The soil scoop of a sampling arm is a length of aluminium box section. Its upper end has to be closed, and the closing piece also carries the housing of a vibration motor.

- Scoop: 110 mm in x, 100 mm in y, walls 3 mm, end cut square. Nothing may stand out beyond its outside.
- Housing: a square aluminium tube, 80 × 80 × 3 mm, standing on top with its centre at x = 6, y = 0 from the scoop's centre.
- Vibration: 175 N turning at 100 Hz in a y-z plane at x = -42 from the scoop's centre, 54 mm above this piece.
- No opening is needed between scoop and housing; dust must not pass.
- Permanent joint to both neighbours.
- One a year, indoors.

The housing's walls stand inside the scoop's walls, so this piece isn't only a lid: it bends between the two under vibration. The 175 N at 54 mm height make 9.5 N m, or about 123 N on each of the housing's front and rear walls. These stand 10 mm inside the scoop's walls.

A 4 mm plate would then see 123 × 10 / (80 × 4² / 6) = 6 MPa at the front and rear. The left side is worse. When the force points up or down, it acts 48 mm left of the housing's centre, and the left wall passes on 175 / 308 + 175 × 48 / (4/3 × 77²) = 1.63 N per mm of its length. This wall stands 21 mm inside the scoop's, so a 4 mm plate would see 1.63 × 21 / (4² / 6) = 13 MPa.

That would be a swing of 26 MPa, which a fillet weld in aluminium stands for about 2 million cycles, or less than six hours of shaking. So the plate is 6 mm thick, which brings the left side down to 1.63 × 21 / (6² / 6) = 6 MPa. Its swing of 12 MPa stays under the weld's fatigue limit at 10 million cycles, about 26 / ∛5 = 15 MPa. The extra 2 mm lift the housing together with its motor, which stays 54 mm above the plate. I choose 5052, which welds well to both neighbours.

The plate is 110 × 100 mm with 2 mm corners, flush with the scoop, so a weld runs round the outside seam. Round the housing at least 9 mm of plate stays free for the second weld. It has no holes, which keeps the dust in the scoop. One flat blank comes straight off the laser.

The part in build123d (millimetres):

```python
"""Scoop cap."""

from build123d import *

SCOOP_W = 110
SCOOP_D = 100
SCOOP_CAP = 6  # for the weld at the housing's left wall, which is shaken at 100 Hz
DOWN = (Align.CENTER, Align.CENTER, Align.MAX)


def above(z):
    return Plane.XY.offset(z)


def drill(face, points, d, depth, point=False, lead=0.0):
    with Locations(face), Locations(*points):
        Cylinder(d / 2, depth, align=DOWN, mode=Mode.SUBTRACT)
        if point:
            with Locations((0, 0, -depth)):
                Cone(0, d / 2, 0.3 * d, align=DOWN, mode=Mode.SUBTRACT)
        if lead:
            Cone(d / 2, d / 2 + lead, lead, align=DOWN, mode=Mode.SUBTRACT)


w = SCOOP_W
h = SCOOP_D
t = SCOOP_CAP
corner = 2
holes = ()
d = 0

with BuildPart() as part:
    with BuildSketch():
        RectangleRounded(w, h, corner)
    extrude(amount=t)
    if holes:
        drill(above(t), holes, d, t)

result = part.part
```
